A rolling cradle keeps the upper run of a long energy chain off the lower one. Its wheels turn on three parallel axles, at 0, 2,870 and 5,740 mm, and two of these bars, one above the axles and one below, hold them in line. The wheels pass the chain's weight straight down, so a bar bears only the frame.

Measured from the axles' plane, upright posts end at 276 mm and the chain passes at 338 mm; a bar must fit between and never touch the chain. The posts are 140 mm square and stand at 2,070, 3,670 and 5,270 mm. Across the cradle, the wheels leave 259 mm, which must also hold a 4 mm axle plate on each side of the bar. Eight bars a year, indoors.

The bar is a straight length of 250 × 50 × 3 mm box section in mild steel, sawn square at 5,740 mm to reach from the first axle to the last. Stock section needs no tooling and welds directly to posts and plates.

With its two plates the 250 mm width comes to 258 mm, inside the wheels' 259, but only at its nominal size. Cold-formed section this wide may be 0.6%, or 1.5 mm, oversize; bar and plates would then come to 259.5 mm and rub on the wheels. So before welding, each bar is measured across where the axle plates go, and one over 250.5 mm is ground down to that there, by up to 0.5 mm a side, which leaves 2.5 mm of its wall. With the two 4 mm plates that makes at most 258.5 mm. The model shows the nominal 250 mm, which needs no grinding, and notes the limit and its places. The 50 mm height takes the bar from 276 to 326 mm, which leaves 12 mm to the chain.

A 3 mm wall is enough. The bar weighs about 14 kg/m, and between axles it sags 5wL⁴/384EI = 0.7 mm, little of those 12 mm. The wide, closed section also resists twisting, which keeps the axles parallel.

CAD program (build123d, mm):

```python
"""Cradle bar. z runs along it from the first axle, x across the cradle and y upward; y = 0 is the bar's middle, 301 mm above or below the axles' plane."""

from collections import defaultdict
from typing import NamedTuple
from build123d import *

HERE = Location()
FLIP = Rot(180, 0, 0)
CUT = Mode.SUBTRACT


def up(z):
    return Pos(0, 0, z)


def steps(start, *lands):
    """The outline of a turned face from its lands: (diameter, end) or, for a cone, (diameter, end, last diameter)."""
    points = []
    for d, end, *last in lands:
        points += [p for p in ((d / 2, start), ((last or [d])[0] / 2, end)) if p not in points]
        start = end
    return points


class Tube(NamedTuple):
    w: float
    h: float
    wall: float
    length: float
    mitres: tuple = (0, 0)


Y_CHAIN_HALF = 2870
# Where the axle plates are welded on, at z = 0 to 240, 2630 to 2880 and 5500 to 5740, the bar is at most 250.5 wide: a wider one is ground there first, alike on both sides
CRADLE_BAR = Tube(250, 50, 3, 2 * Y_CHAIN_HALF)  # the cradle carries the upper run: its wheels roll between the side bands, and nothing else of it meets the chain


def polygon(points, plane=Plane.XY):
    with BuildSketch(plane) as outline:
        with BuildLine():
            Polyline(*points, close=True)
        make_face()
    return outline.sketch


def spin(outside, inside=(), at=HERE, mode=Mode.ADD):
    """Revolves (radius, z) outlines about the z axis of a frame."""
    inside = inside or [(0, outside[0][1]), (0, outside[-1][1])]
    revolve(at * polygon([*outside, *inside[::-1]], Plane.XZ), Axis(at), mode=mode)


def drill(holes):
    kinds = defaultdict(list)
    for hole in holes:
        kinds[hole.d, hole.depth + (1 if hole.tapped else 5 if hole.reamed else 2)].append(hole.at * up(1) * FLIP)
        if hole.tapped:
            kinds[hole.core, hole.depth + 2 * hole.pitch].append(hole.at * FLIP)
    if kinds:
        add([at * Solid.make_cylinder(d / 2, depth) for (d, depth), frames in kinds.items() for at in frames], mode=CUT)
    for hole in holes:
        if hole.sunk:
            spin(steps((hole.d - hole.sunk) / 2, (hole.d, 0, hole.sunk)), at=hole.at, mode=CUT)


tube = CRADLE_BAR
holes = ()

with BuildPart() as piece:
    with BuildSketch(Plane.XY.offset(-tube.w)):
        RectangleRounded(tube.w, tube.h, 2 * tube.wall)
        RectangleRounded(tube.w - 2 * tube.wall, tube.h - 2 * tube.wall, tube.wall, mode=CUT)
    extrude(amount=tube.length + 2 * tube.w)
    split(bisect_by=Plane(Rot(0, -tube.mitres[0], 0)), keep=Keep.TOP)
    split(bisect_by=Plane(up(tube.length) * Rot(0, -tube.mitres[1], 0)), keep=Keep.BOTTOM)
    drill(holes)

result = piece.part
```
